We need the foot of a steel robot pedestal, 400 a year. Take its centre as datum. A box column, 275 mm in x and 320 in y outside with 10 mm walls, is welded on centrally; its top end is closed by a welded plate. Four gussets, 12 mm thick, run out from the column's faces along x and y and end 338 mm from the centre. They are welded down too.

The foot stands on grout on a workshop floor and is held by four M20 bonded anchors, which you may place. The anchor resin should fill the holes. A hard stop of the robot brings 7 kN m of overturning, in any direction. The whole unit weighs 545 kg. Floor room is 900 x 900 mm. Coolant will run over it, and boots and forklifts will find its edges.

The gusset toes at 338 mm fix the size: a 700 mm square leaves 12 mm beyond them, 10 for the weld and 2 for the rounded edge. The anchors go in the corners, clear of the gussets, on a 600 mm square. When it tips along x or y, two of them share the overturning, 7,000 / (2 × 0.6) = 5.8 kN each. Over a corner, one may have to hold it alone, 849 mm from the opposite anchor: 7,000 / 0.849 = 8.2 kN.

An anchor lies 214 mm from the column's corner, so the plate bends with up to 8.2 × 214 = 1,750 N m. Across the 570 mm wide diagonal there, 30 mm of S235 sees about 21 MPa. That is low; the thickness buys a stiff foot that welding pulls less.

It is plasma-cut from plate, with the corners rounded to 2 mm by the torch. The anchor holes are 22 mm, which leaves a 1 mm ring for resin. They are drilled, as plasma tapers a hole that is narrower than the plate is thick. A 50 mm hole in the middle vents the column, which would otherwise be welded shut. Paint follows after welding. The plate's top edges are ground to a 2 mm radius all round before painting. Square edges can cut, and paint lies thin on them, chips under boots and forks and lets the coolant in.

The model, in FreeCAD:

```python
"""Floor plate."""

import FreeCAD as App
import Part
from FreeCAD import Vector


def four(x, y):
    return [(x, y), (-x, y), (-x, -y), (x, -y)]


FLOOR_PLATE, PLATE = 700, 30
ANCHORS, ANCHOR_HOLE = four(300, 300), 22  # for the site's M20 bonded anchors, whose resin fills the holes
PLATE_CORNER = 2  # the torch rounds the corners of floor and top plate; this one's top edges are ground to the same radius
VENT = 50

plate = Part.makeBox(FLOOR_PLATE, FLOOR_PLATE, PLATE, Vector(-FLOOR_PLATE / 2, -FLOOR_PLATE / 2, 0))
edges = [e for e in plate.Edges if e.CenterOfMass.z > PLATE / 4]  # all but the four bottom edges
plate = plate.makeFillet(PLATE_CORNER, edges)

holes = [Part.makeCylinder(VENT / 2, PLATE)]
holes += [Part.makeCylinder(ANCHOR_HOLE / 2, PLATE, Vector(x, y, 0)) for x, y in ANCHORS]
plate = plate.cut(holes)

result = plate
Part.show(result)
```
